Please design the little post that carries a satellite receiver above a drone's hull.

The hull's top is ABS, 1.6 mm thick, with a flat seat, 24 mm across, and a 6.6 mm hole in the seat's middle; its outer face is the datum. The receiver is a disc, 30 mm across, 6 mm high and 9 g in weight. Its underside has a round socket, 5.2 mm wide and 3 mm deep, and should sit at least 20 mm above the hull, away from the wiring inside. A 2.4 mm lead runs from the socket's middle down into the hull.

Expect sun, vibration and a careless hand: about 30 N sideways at the disc. The compass in the receiver rules out magnetic material. One per craft, 50 a year.

Aluminium 6061 isn't magnetic, and a round post with a lead through it is a natural lathe part. It is drilled, turned and parted from bar, then turned round for its spigot.

The stem is 5 mm across, to fit the receiver's socket. A 3 mm bore passes the 2.4 mm lead and leaves 1 mm of wall. The stem ends 28 mm above the hull; 3 mm of that is in the socket, so the disc's underside is at 25 mm.

A 30 N knock at the disc's mid-height acts 24 mm above the fillet at the stem's root. That is 0.72 N m on a section of 10.7 mm³, or 67 MPa, which 6061-T6 bears easily. A 1 mm fillet softens the corner there.

The foot is 15 mm across and 3 mm thick. It spreads the knock over the thin ABS and gives the adhesive an area to hold. Below it, a 6.2 mm spigot, 4 mm long, centres the mast in the hull's hole.

The model, in FreeCAD:

```python
"""Mast. Hollow for the receiver's lead, and bonded to the hull's top."""

import math

import FreeCAD as App
import Part
from FreeCAD import Vector

EDGE = 0.4
MAST_D = 5
MAST_H = 25
MAST_FOOT = 15
MAST_FOOT_H = 3
MAST_FILLET = 1
MAST_BORE, MAST_SPIGOT, MAST_SPIGOT_L, MAST_SUNK = 3, 6.2, 4, 3

MAST_TOP = MAST_H + MAST_SUNK

# Half section in the XZ plane, from the bore outwards
root = Part.makePolygon([
    Vector(MAST_BORE / 2, 0, -MAST_SPIGOT_L),
    Vector(MAST_SPIGOT / 2 - EDGE, 0, -MAST_SPIGOT_L),
    Vector(MAST_SPIGOT / 2, 0, EDGE - MAST_SPIGOT_L),
    Vector(MAST_SPIGOT / 2, 0, 0),
    Vector(MAST_FOOT / 2, 0, 0),
    Vector(MAST_FOOT / 2, 0, MAST_FOOT_H),
    Vector(MAST_D / 2 + MAST_FILLET, 0, MAST_FOOT_H),
])
stem = Part.makePolygon([
    Vector(MAST_D / 2, 0, MAST_FOOT_H + MAST_FILLET),
    Vector(MAST_D / 2, 0, MAST_TOP - EDGE),
    Vector(MAST_D / 2 - EDGE, 0, MAST_TOP),
    Vector(MAST_BORE / 2, 0, MAST_TOP),
    Vector(MAST_BORE / 2, 0, -MAST_SPIGOT_L),
])

# Fillet between foot and stem
inset = MAST_FILLET * (1 - math.sqrt(0.5))
fillet = Part.Arc(
    Vector(MAST_D / 2 + MAST_FILLET, 0, MAST_FOOT_H),
    Vector(MAST_D / 2 + inset, 0, MAST_FOOT_H + inset),
    Vector(MAST_D / 2, 0, MAST_FOOT_H + MAST_FILLET),
).toShape()

profile = Part.Face(Part.Wire(root.Edges + [fillet] + stem.Edges))
mast = profile.revolve(Vector(0, 0, 0), Vector(0, 0, 1), 360)

result = mast
Part.show(result)
```
